Frame builders want to anchor a screw in the sawn end of an aluminium profile without machining it. This part goes lengthwise into the profile's open slot and holds there; the screw passes through it and pulls on its inner end.

Requirements:
- Slot: mouth 8.2 mm, lips 4.5 mm thick, floor 12.25 mm below the face and at least 8 mm wide. Nothing may stand above the face.
- Fitted from the profile's end with a hexagon key of 6 mm at most, and finishing flush with that end.
- Screw: M6, 40 mm under the head. The head is 9 mm across, with a fillet reaching 6.5 mm. The tip must stand 8.5 to 12 mm out of the profile's end.
- The screw is tightened clockwise, seen from its head, to 14 N·m and pulls with 12.3 kN. Friction under the head must not work the part out of the profile.
- 200,000 a year, for indoor use in air that may be damp.

A circle of 9.92 mm fits between the slot's floor and lip corners. A thread with a 9.8 mm core and 12 mm crests therefore slides in at its core and bites about 1 mm into the aluminium. It is left-hand, so drag from the screw's head winds it inward.

The 9.4 mm collar and its 9.6 mm bead guide the start. Behind them the first turns taper from 11.4 mm, and a 6 mm cross hole gives them cutting edges and room for chips. Beside that hole only 20 mm² of steel carries 12.3 kN, about 615 MPa, so the part is 42CrMo4, hardened and tempered, then zinc plated.

A length of 31 mm leaves 9 mm of screw standing out. The bore is 6.4 mm, opened to 6.8 mm to clear the head's fillet. At the outer end a 6.1 mm hexagon takes the key and still lets the screw through. It is broached from a 6.2 mm pilot hole into a 7.2 mm recess, where the chips fall free. The outside is turned from bar.

The model, in build123d:

```python
"""Cutting sleeve."""

from math import ceil, radians, tan
from build123d import *

SLEEVE_D = 12  # left-hand thread, cuts its way along slot I8
SLEEVE_LENGTH = 31  # driven in flush with the profile's end
SLEEVE_PITCH = 1.5
THREAD_DEPTH = 1.1  # the core passes between the lips and the floor of slot I8
THREAD_ROOT = 0.2  # width of the groove's floor
THREAD_ANGLE = 50
END_D = 9.6  # face of the drive end
END_CHAMFER = 0.8  # from that face up to the last crest
COLLAR_D = 9.4  # pilots the sleeve in the slot
COLLAR_LENGTH = 4.5
STEP_LENGTH = 1.2  # cone from the collar up to the first crest
LEAD_D = 11.4  # the first turns are tapered like a tap's
LEAD_LENGTH = 4.5
BEAD_D = 9.6
BEAD_WIDTH = 0.7
BEAD_RAMP = 0.3
BEAD_R = 0.3
CROSS_D = 6  # its edges cut the thread; through the far wall too
CROSS_FROM_END = 6.5
BORE_D = 6.4  # clears M6 to ISO 273 fine
BORE_SINK_D = 6.8  # clears the fillet under the screw's head
DRIVE_AF = 6.1  # takes a 6 mm key to ISO 2936
DRIVE_DEPTH = 8
DRIVE_SINK_D = 7.3  # leads in broach and key
PILOT_D = 6.2  # the hexagon is broached from this hole
RECESS_D = 7.2  # the broach runs out here and its chips fall free
RECESS_WIDTH = 2
BEAD_Z = SLEEVE_LENGTH - BEAD_WIDTH
COLLAR_Z = SLEEVE_LENGTH - COLLAR_LENGTH
LEAD_Z = COLLAR_Z - STEP_LENGTH
CROSS_Z = SLEEVE_LENGTH - CROSS_FROM_END
RECESS_Z = DRIVE_DEPTH + RECESS_WIDTH / 2


def thread_groove():
    """One left-hand turn of the sleeve's groove, from z = 0."""
    root = SLEEVE_D / 2 - THREAD_DEPTH
    height = THREAD_DEPTH + 0.1  # runs out past the crests
    mouth = THREAD_ROOT / 2 + height * tan(radians(THREAD_ANGLE / 2))
    with BuildPart() as groove:
        with BuildLine():
            Helix(SLEEVE_PITCH, SLEEVE_PITCH, root, lefthand=True)
        with BuildSketch(Plane.XZ):
            Polygon((root, -THREAD_ROOT / 2), (root + height, -mouth),
                    (root + height, mouth), (root, THREAD_ROOT / 2), align=None)
        sweep(is_frenet=True)
    return groove.part


groove = thread_groove()
with BuildPart() as sleeve:
    with BuildSketch(Plane.XZ) as outline:
        Polygon((0, 0), (END_D / 2, 0), (SLEEVE_D / 2, END_CHAMFER),
                (SLEEVE_D / 2, LEAD_Z - LEAD_LENGTH), (LEAD_D / 2, LEAD_Z), (COLLAR_D / 2, COLLAR_Z),
                (COLLAR_D / 2, BEAD_Z - BEAD_RAMP), (BEAD_D / 2, BEAD_Z),
                (BEAD_D / 2, SLEEVE_LENGTH), (0, SLEEVE_LENGTH), align=None)
        fillet(outline.vertices().group_by(Axis.Y)[-1].sort_by(Axis.X)[-1], BEAD_R)
    revolve(axis=Axis.Z)
    with Locations([(0, 0, turn * SLEEVE_PITCH) for turn in range(ceil(COLLAR_Z / SLEEVE_PITCH))]):
        add(groove, mode=Mode.SUBTRACT)
    with Locations(Plane.XY.offset(SLEEVE_LENGTH)):
        CounterSinkHole(BORE_D / 2, BORE_SINK_D / 2, SLEEVE_LENGTH - RECESS_Z, counter_sink_angle=90)
    with Locations(Plane.YX):
        CounterSinkHole(PILOT_D / 2, DRIVE_SINK_D / 2, counter_sink_angle=90)
    with Locations((0, 0, RECESS_Z)):
        Cylinder(RECESS_D / 2, RECESS_WIDTH, mode=Mode.SUBTRACT)
    with BuildSketch():
        RegularPolygon(DRIVE_AF / 2, 6, major_radius=False)
    extrude(amount=DRIVE_DEPTH, mode=Mode.SUBTRACT)
    with Locations(Plane.XZ.shift_origin((0, 0, CROSS_Z))):
        Hole(CROSS_D / 2)

result = sleeve.part
```
